The shaft that takes a motor's torque into a planetary stage: 3.33 N·m at peak, up to 1,200 rpm, 1,500 pieces a year. Depths are from the front face of the joint's housing.

Three planets of 36 teeth, module 0.4, 20°, stand round it on a 10.8 mm radius at depths of 8.4 to 16.4, for a 6:1 stage with a fixed ring of 90 teeth. Each pushes with 309 N. Backlash is 0.03 mm a mesh. Their tips leave a free circle of Ø6.4, and the shaft's nose goes in through it from behind.

In front, a ball bearing 5 × 11 × 5 lies at 1.5 to 6.5; a cap with an M3 screw clamps its inner ring to the shaft. Behind, the rotor's aluminium hub begins at 17.5. Its bore is Ø6 to 20.9, then 4.53 square to 25.9. An M2 screw from behind draws it onto the shaft. The hub must run true and never slip.

A ratio of 6 with a 90-tooth ring needs 18 teeth. They are cut into the shaft itself, as roots on Ø6.2 leave no room for a bore and key. By Lewis they see about 310 MPa, so I take 16MnCr5 and carburise the teeth, while both threads stay soft.

Everything beside the teeth is smaller than their roots, so the hob runs out freely: a Ø6.1 collar in front, which also passes the planets' tips, and a Ø6.01 seat behind. That seat is 0.01 over the hub's bore and centres it. The 4.5 mm square behind carries the torque without relying on the fit; without the M2 hole its shear is 3,330 / (0.208 × 4.5³) = 176 MPa. The hub's square is 0.03 mm wider, and the press alone holds only about 1 N·m, so a dry hub would rock by about 0.9° when the peak torque reverses. High-strength retaining compound, spread on seat and square before pressing, fills that play. The hub stops against the teeth's ends.

The Ø5 journal ends 0.2 mm short of the bearing's front face, so the cap presses on the bearing and not on the shaft. Journal and hub seat are ground in one holding.

CAD program (build123d, mm):

```python
"""Sun shaft."""

import math
from build123d import *

LENGTH = 40
EDGE = 0.3  # broken edges and lead-ins
SEAT = 0.01  # the shaft's rear seat is this much over the hub's bore
PITCH = {2: 0.4, 2.5: 0.45, 3: 0.5, 4: 0.7}
DRILL_POINT = 0.3  # height of a 118 degree point, in diameters
FRONT_BEARING = (5, 11, 5)  # 685
MODULE = 0.4
PRESSURE_ANGLE = 20
SUN_TEETH = 18
BACKLASH = 0.03  # in each mesh: 9.5 arcmin at the stage's output
SUN_D = MODULE * (SUN_TEETH + 2)
FRONT_BEARING_Z = 1.5
FLANGE_BACK_Z = 8
SHIM_Z = 17.5
HUB_Z = SHIM_Z
HUB_BORE = 6
SHAFT_SQUARE, SQUARE_CORNERS_D = 4.5, 5.9  # slides in, and carries the peak torque without the fit's friction
SHAFT_FLATS_Z, SHAFT_END_Z = HUB_Z + 3.3, 25.7  # the round ahead of the square centres the hub
SHAFT_Z = FRONT_BEARING_Z + 0.2  # short of the bearing's face, so that the cap clamps
COLLAR_D, COLLAR_Z = 6.1, FRONT_BEARING_Z + FRONT_BEARING[2]  # passes between the planets' tips
SHAFT_THREAD, SHAFT_DRILLED = 4.8, 5.8
HUB_SEAT_D, END_THREAD, END_DRILLED = HUB_BORE + SEAT, 4.4, 5.1
AHEAD = (Align.MIN, Align.CENTER)


def polar(r, angle):
    return r * math.cos(math.radians(angle)), r * math.sin(math.radians(angle))


def chamfered(outline):
    """The (radius, depth) corners of a turned outline, with its chamfers cut."""
    corners = [Vector(p[0] / 2, p[1]) for p in outline]
    points = []
    for k, (p, corner) in enumerate(zip(outline, corners)):
        if len(p) == 2:
            points.append(corner)
        else:
            points += [corner + (corners[n % len(corners)] - corner).normalized() * p[2] for n in (k - 1, k + 1)]
    return [(p.X, p.Y) for p in points]


def half_section(outline):
    with BuildSketch(Plane.XZ) as section:
        with BuildLine():
            Polyline(chamfered(outline), close=True)
        make_face()
    return section.sketch


def blind_hole(d, depth, drill, drilled, point=DRILL_POINT, sink=0.2):
    """A tapped or reamed hole from z = 0 upward: countersink, full size to depth, and the drill's end."""
    with BuildPart() as hole:
        revolve(half_section([(0, 0), (d + 2 * sink, 0), (d, sink), (d, depth), (drill, depth), (drill, drilled), (0, drilled + point * drill)]), Axis.Z)
    return hole.part


def from_behind(z):
    return Location((0, 0, z), (180, 0, 0))


def gear_outline(teeth, thinner, addendum=1.0, dedendum=1.25):
    """Involute teeth, the first one on +X, each thinner by so much at the pitch circle."""
    alpha = math.radians(PRESSURE_ANGLE)
    pitch = MODULE * teeth / 2
    base, tip, root = pitch * math.cos(alpha), pitch + MODULE * addendum, pitch - MODULE * dedendum
    thick = MODULE * math.pi / 2 - thinner

    def half(r):
        roll = math.acos(min(base / r, 1))
        return math.degrees(thick / (2 * pitch) + math.tan(alpha) - alpha - math.tan(roll) + roll)

    foot, step = root + MODULE / 4, 360 / teeth  # below the foot the root is rounded
    start = max(base, foot)
    radii = [start + (tip - start) * share for share in (0, 0.12, 0.35, 0.65, 1)]
    with BuildSketch() as gear:
        with BuildLine():
            for k in range(teeth):
                a = k * step
                for side in (-1, 1):
                    Spline([polar(r, a + side * half(r)) for r in radii])
                    if start > foot:
                        Line(polar(foot, a + side * half(start)), polar(start, a + side * half(start)))
                ThreePointArc(polar(tip, a - half(tip)), polar(tip, a), polar(tip, a + half(tip)))
                ThreePointArc(polar(foot, a + half(start)), polar(root, a + step / 2), polar(foot, a + step - half(start)))
        make_face()
    return gear.sketch


SUN_FRONT = [(FRONT_BEARING[0], SHAFT_Z, EDGE), (FRONT_BEARING[0], COLLAR_Z), (COLLAR_D, COLLAR_Z), (COLLAR_D, FLANGE_BACK_Z)]
SUN_BLANK = [(SUN_D, FLANGE_BACK_Z, 0.5), (SUN_D, HUB_Z, 0.15)]
SUN_BACK = [(HUB_SEAT_D, HUB_Z), (HUB_SEAT_D, SHAFT_FLATS_Z - EDGE), (SQUARE_CORNERS_D, SHAFT_FLATS_Z), (SQUARE_CORNERS_D, SHAFT_END_Z, EDGE)]

with BuildPart() as sun:
    extrude(Plane.XY.offset(FLANGE_BACK_Z) * gear_outline(SUN_TEETH, BACKLASH / 2), HUB_Z - FLANGE_BACK_Z, dir=(0, 0, 1))
    revolve(half_section([(0, FLANGE_BACK_Z), *((d + 0.02, *rest) for d, *rest in SUN_BLANK), (0, HUB_Z)]), Axis.Z, mode=Mode.INTERSECT)
    revolve(half_section([(0, SHAFT_Z), *SUN_FRONT, *SUN_BACK, (0, SHAFT_END_Z)]), Axis.Z)
    with Locations((0, 0, SHAFT_Z)):
        add(blind_hole(3, SHAFT_THREAD, 3 - PITCH[3], SHAFT_DRILLED), mode=Mode.SUBTRACT)
    # a square drives the rotor's hub, and a screw draws the hub against the teeth's ends
    with Locations((0, 0, SHAFT_FLATS_Z)), PolarLocations(SHAFT_SQUARE / 2, 4):
        Box(SUN_D, SUN_D, LENGTH, align=(*AHEAD, Align.MIN), mode=Mode.SUBTRACT)
    with Locations(from_behind(SHAFT_END_Z)):
        add(blind_hole(2, END_THREAD, 2 - PITCH[2], END_DRILLED, sink=0.1), mode=Mode.SUBTRACT)

result = sun.part
```
